A ball screw raises and lowers the saw's spindle. Its nut has to be tied to the moving carriage, by a part of which we need 120 a year.

Datum is the screw's axis, which is upright, and the seat of the nut's flange.

- Nut: body 28 mm across, reaching 40 mm down from the flange seat. The flange has four screw holes for M5 on a 38 mm circle, at 45 degrees, and a grease port in its seat, 20 mm to one side of the axis.
- Carriage: a flat face parallel to the axis and 35 mm from it, on a 20 mm thick plate that can be drilled and screwed through from outside.
- Room: the part runs in a channel that reaches 36 mm to each side of the axis and 32 mm behind it.

The drive pushes with up to 1,500 N either way. The nut is greased twice a year, with a gun from below along the channel. The place is dry.

The thrust acts 35 mm from the carriage, so the link is one solid block of C45, milled and blackened. It measures 64 × 55 × 40 mm and clears the channel by 4 mm at each side and 12 behind.

The 28.5 mm bore leaves the nut's body 0.25 mm all round. The flange sits on the end face, so the screw sets the nut's position and the bore doesn't force it. The block is as long as the nut's body.

Four M5 threads face the carriage, 48 mm apart across and 20 along. At 1,500 N the moment is 52.5 N m. Tipping about the block's end, the far pair takes 52,500 / 33.3 = 1,575 N, or about 790 N a screw, which is modest for M5.

A 4.5 mm hole runs beside the bore to the flange's grease port. Its lower end is tapped M6 for a nipple that points down the channel, where the gun reaches it.

The part in build123d (millimetres):

```python
"""Z nut housing, laid on its back: x points up along the screw, whose axis lies at y = 0, z = -5. The nut's flange seats at x = -20, and the carriage at z = 30."""

import math
from collections import Counter
from build123d import *

RIGHT = (1, 0, 0)
REAR = (0, 1, 0)
DOWN = (0, 0, -1)
UP = (0, 0, 1)
BOTH = (-1, 1)
CUT = Mode.SUBTRACT
PITCH = {3: 0.5, 4: 0.7, 5: 0.8, 6: 1, 8: 1.25, 10: 1.5, 12: 1.75, 16: 2}
THICK_SHEET = 2
TUBE_WALL = 3
GUIDE_H = 30
SCREW_W = -5
NUT_U, HOUSING_L, HOUSING_V, NUT_CIRCLE, GREASE_V, GREASE_D = -20, 40, 32, 38, 20, 4.5
STOP_V = 48
DOG_L = 30
BED_Z = 725
COLUMN_X = -242
SADDLE_Y = 740
SADDLE_Z = 1030
SADDLE_T = 52
SADDLE_BACK = COLUMN_X + GUIDE_H
SADDLE_FACE = SADDLE_BACK + SADDLE_T
CHUCK_X = 175
CHUCK_Y = 250
FILM_FRAME_T = 1.2
CLAMP_H = FILM_FRAME_T + 1
CLAMP_PIVOT = 4
WAVE_H = 0.8
PLUG_THREAD = 9


def place(origin, z=UP, x=None):
    """A place with its z along a way; y points up where z lies level."""
    return Location(Plane(origin, x_dir=x or (RIGHT if z in (UP, DOWN) else Vector(UP).cross(Vector(z))), z_dir=z))


def point(at, *local):
    return tuple((at * Pos(*local)).position)


def heading(at, way):
    return tuple(round(v, 9) + 0 for v in (at * Pos(*way)).position - at.position)


def corners(a, b, middle=(0, 0)):
    return [(middle[0] + i * a / 2, middle[1] + j * b / 2) for i in BOTH for j in BOTH]


def circle_of(d, count, start=0):
    return [(d / 2 * math.cos(t), d / 2 * math.sin(t)) for t in (math.radians(start + 360 * k / count) for k in range(count))]


def span(size, middle=0):
    return middle - size / 2, middle + size / 2


X_AXIS = place((CHUCK_X - 60, CHUCK_Y, BED_Z))
Y_AXIS = place((COLUMN_X, SADDLE_Y + HOUSING_L, SADDLE_Z), RIGHT, REAR)
Z_AXIS = place((SADDLE_FACE, SADDLE_Y, SADDLE_Z + 30), RIGHT, UP)
AXES = (X_AXIS, Y_AXIS, Z_AXIS)
ON_SCREW = place((0, 0, SCREW_W), RIGHT)


class Bolts:
    """Like screws at one joint. The spots lie on the face of the tapped piece, way points into it, grip is what the heads clamp."""
    KINDS = {"Cap": "ISO4762", "Button": "ISO7380", "Shoulder": f"low-head shoulder screw {CLAMP_PIVOT} x {CLAMP_H + WAVE_H:g},"}
    every, count = [], Counter()

    def __init__(self, head, d, length, grip, way, spots, on=(Location(),)):
        self.head, self.d, self.length, self.grip, self.way = head, d, length, grip, heading(on[0], way)
        self.piece, self.standard = f"{head} screw M{d}x{length}", f"{self.KINDS[head]} M{d}x{length}"
        self.out = tuple(0 - v for v in self.way)
        self.faces = [place(point(at, *spot), self.out) for at in on for spot in spots]
        self.copies = [f"{self.piece}-{self.count[self.piece] + k + 1}" for k in range(len(self.faces))]
        self.count[self.piece] += len(self.faces)
        self.nut, self.nuts = None, {}
        self.every.append(self)

    def into(self, nut, wall, *holders):
        """A wall thinner than the screw's diameter carries nuts. The holders share them in turn."""
        self.nut, self.wall = nut, wall
        self.nuts = {f"{nut}-{self.count[nut] + k + 1}": holders[k * len(holders) // len(self.faces)] for k in range(len(self.faces))}
        self.count[nut] += len(self.faces)
        return self

    def in_tube(self, *tubes):
        return self.into(f"Rivet nut M{self.d}", TUBE_WALL, *tubes)

    def in_sheet(self, *sheets, t=THICK_SHEET):
        return self.into("Clinch nut", t, *sheets)

    def in_stainless(self, *sheets, t=THICK_SHEET):
        return self.into("Stainless clinch nut", t, *sheets)


def level(spots, z=0):
    return [(a, b, z) for a, b in spots]


HOUSING_BOLTS = [Bolts("Cap", 5, 20, 9, DOWN, level(corners(20, 48, (NUT_U - HOUSING_L / 2, 0)), GUIDE_H), [axis]) for axis in AXES]
NUT_BOLTS = [Bolts("Cap", 5, 20, 10, DOWN, level(circle_of(NUT_CIRCLE, 4, 45), NUT_U), [axis * ON_SCREW]) for axis in AXES]
WAY = {"x": Vector(RIGHT), "y": Vector(REAR), "z": Vector(UP)}


def across(axis, at):
    return {"x": Plane.YZ.offset(at), "y": Plane.XZ.offset(-at), "z": Plane.XY.offset(at)}[axis]


def block(xs, ys, zs, mode=Mode.ADD):
    with Locations((sum(xs) / 2, sum(ys) / 2, sum(zs) / 2)):
        Box(*(abs(b - a) for a, b in (xs, ys, zs)), mode=mode)


def figure(axis, at, outline, r=0):
    """The sketch of an outline, its corners rounded by r or by their own third number."""
    with BuildSketch(across(axis, at), mode=Mode.PRIVATE) as section:
        Polygon(*[corner[:2] for corner in outline], align=None)
        for a, b, radius in [(*corner, r)[:3] for corner in outline]:
            if radius:
                fillet(section.vertices().sort_by_distance((a, b, 0))[0], radius)
    return section.sketch


def prism(axis, ends, outline, mode=Mode.ADD, r=0):
    """An outline extruded between two stations."""
    extrude(figure(axis, min(ends), outline, r), max(ends) - min(ends), dir=WAY[axis], mode=mode)


def bores(axis, ends, d, spots=((0, 0),)):
    with Locations(across(axis, sum(ends) / 2)):
        with Locations(*spots):
            Cylinder(d / 2, max(ends) - min(ends), mode=CUT)


def drilled(piece, bolts, places, d, ends, countersink=0):
    """Holes at those screws of a joint that meet the piece; ends run from the joint's face toward the heads."""
    box = piece.part.bounding_box(optimal=False)
    near = lambda p: all(lo - 8 <= v <= hi + 8 for lo, v, hi in zip(box.min, p, box.max))
    spots = {tuple(round(v, 2) + 0 for v in spot.position): spot for at in places or [Location()] for face in bolts.faces if near((spot := at.inverse() * face).position)}
    if spots:
        with Locations(*[spot * Pos(0, 0, sum(ends) / 2) for spot in spots.values()]):
            Cylinder(d / 2, ends[1] - ends[0], mode=CUT)
        if countersink:
            with Locations(*spots.values()):
                Cone(d / 2, countersink / 2, (countersink - d) / 2, align=(Align.CENTER, Align.CENTER, Align.MAX), mode=CUT)


def tapped(piece, joints, *places):
    for bolts in joints:
        drilled(piece, bolts, places, bolts.d, (bolts.grip - bolts.length - 3 * PITCH[bolts.d], 0))


dog = False

ends, foot = (NUT_U - HOUSING_L, NUT_U), SCREW_W - 20
with BuildPart() as housing:
    block(ends, span(2 * HOUSING_V), (foot, GUIDE_H))
    if dog:  # an arm for end stops, which this part doesn't have
        prism("x", (NUT_U - DOG_L, NUT_U), [(0, foot), (HOUSING_V, foot), (HOUSING_V, 4, 8.5), (STOP_V + 9, 4), (STOP_V + 9, GUIDE_H), (0, GUIDE_H)])
    bores("x", ends, 28.5, [(0, SCREW_W)])
    bores("x", ends, GREASE_D, [(GREASE_V, SCREW_W)])  # leads grease to the nut's flange from a nipple that points along the open channel
    bores("x", (ends[0], ends[0] + PLUG_THREAD), 6, [(GREASE_V, SCREW_W)])
    tapped(housing, [NUT_BOLTS[0], HOUSING_BOLTS[0]], X_AXIS)

result = housing.part
```
